Two 120 mm fans, one above the other, blow a chiller's warm air backwards, and this duct must bring it to the holes in the rear panel so that none returns to the condenser. Seen from the front, with the point midway between the fans as datum, the fan centres lie 60.5 mm up and down, their screws on 105 mm squares; the panel's holes reach from 103 mm left to 61 right and from 125 below to 136 above. The fans are 25 mm deep and screwed to a shroud whose rear face is 31.8 mm in front of the panel, their leads come out on the right, 55 below and 42 above the datum and 18 behind the shroud's rear face, and neighbours leave room to 107 left, 65 right, 139 up (where two hoses in foam sleeves pass) and 143 down; 2,000 a year.

The field of holes is wider than the fans and lies off to the left, so a plain sleeve around the fans would miss part of it. The duct is a shallow tray: a back plate clamped between shroud and fans, and four walls that run to 0.5 mm from the rear panel. They stand at 104.5 mm left, 63.5 right, 129 down and 137 up, just outside the outermost holes.

It is cut by laser from 0.91 mm galvanised steel and folded, as it carries little but its own weight and the zinc needs no paint. The corners stay open by about 2 mm for the folds, some 260 mm² in all, and the 0.5 mm slit along the panel adds about 430. Together that is 4% of the 16,500 mm² of the panel's holes, a small leak that I accept.

The back plate has two 116 mm openings and eight 5.2 mm holes, so the fans' own screws hold it too. Two 12 mm holes in the right wall take grommets for the leads.

CAD program (OpenSCAD, mm):

```openscad
// Exhaust duct. Leads the fans' air to the holes in the rear panel, to keep it from coming round to the condenser again.
// x runs to the right, y to the rear and z up. The point midway between the fans lies at x = 0, z = 203, the shroud's rear face at y = 172.

$fn = 96;

SIDES = [-1, 1];
THIN = 1.21;
LIGHT = 0.91;
PANEL_Y = 205;
PANEL_GAP = 0.5;
BASE_Y = PANEL_Y - THIN;
FIN_Z = 203;
SHROUD_Y = 172;
FAN = 120;
FAN_PITCH = 105;
DUCT_X = [-104.5, 63.5];
DUCT_Z = [74, 340];
FAN_LEADS = [[190, 148], [190, 245]];  // y, z

FANS = [for (s = SIDES) [0, SHROUD_Y, FIN_Z + s * (FAN + 1) / 2]];  // lower, upper
FAN_SCREWS = [for (fan = FANS, s = SIDES, e = SIDES) fan + [s * FAN_PITCH / 2, 0, e * FAN_PITCH / 2]];

left = DUCT_X[0];
right = DUCT_X[1];
low = DUCT_Z[0];
high = DUCT_Z[1];
y = SHROUD_Y + LIGHT / 2;
tip = BASE_Y - PANEL_GAP;

// Area within a bend of radius r, grown by d from the sheet's middle line; it runs on past the tip.
module bend(span, d, r) {
    offset(r = r) offset(delta = -r)
        translate([span[0] - d, y - d])
            square([span[1] - span[0] + 2 * d, tip - y + 10]);
}

// Sheet of thickness t, bent along its middle line into a channel that opens to the rear.
module folded(span, t, length) {
    linear_extrude(height = length)
        intersection() {
            difference() {
                bend(span, t / 2, 2 * t);
                bend(span, -t / 2, t);
            }
            translate([span[0] - t, y - t])
                square([span[1] - span[0] + 2 * t, tip - y + t]);
        }
}

// Holes through the sheet, along y or, with turn = [0, 90, 0], along x.
module holes(places, d, reach = 4, turn = [90, 0, 0]) {
    for (place = places)
        translate(place) rotate(turn)
            cylinder(d = d, h = 2 * reach, center = true);
}

difference() {
    union() {
        translate([0, 0, low + 2])
            folded(DUCT_X, LIGHT, high - low - 4);
        translate([right - 2, 0, 0]) rotate([0, -90, 0])
            folded(DUCT_Z, LIGHT, right - left - 4);
    }
    holes(FANS, FAN - 4, $fn = 240);
    holes(FAN_SCREWS, 5.2);
    holes([for (lead = FAN_LEADS) [right, lead[0], lead[1]]], 12, turn = [0, 90, 0]);
}
```
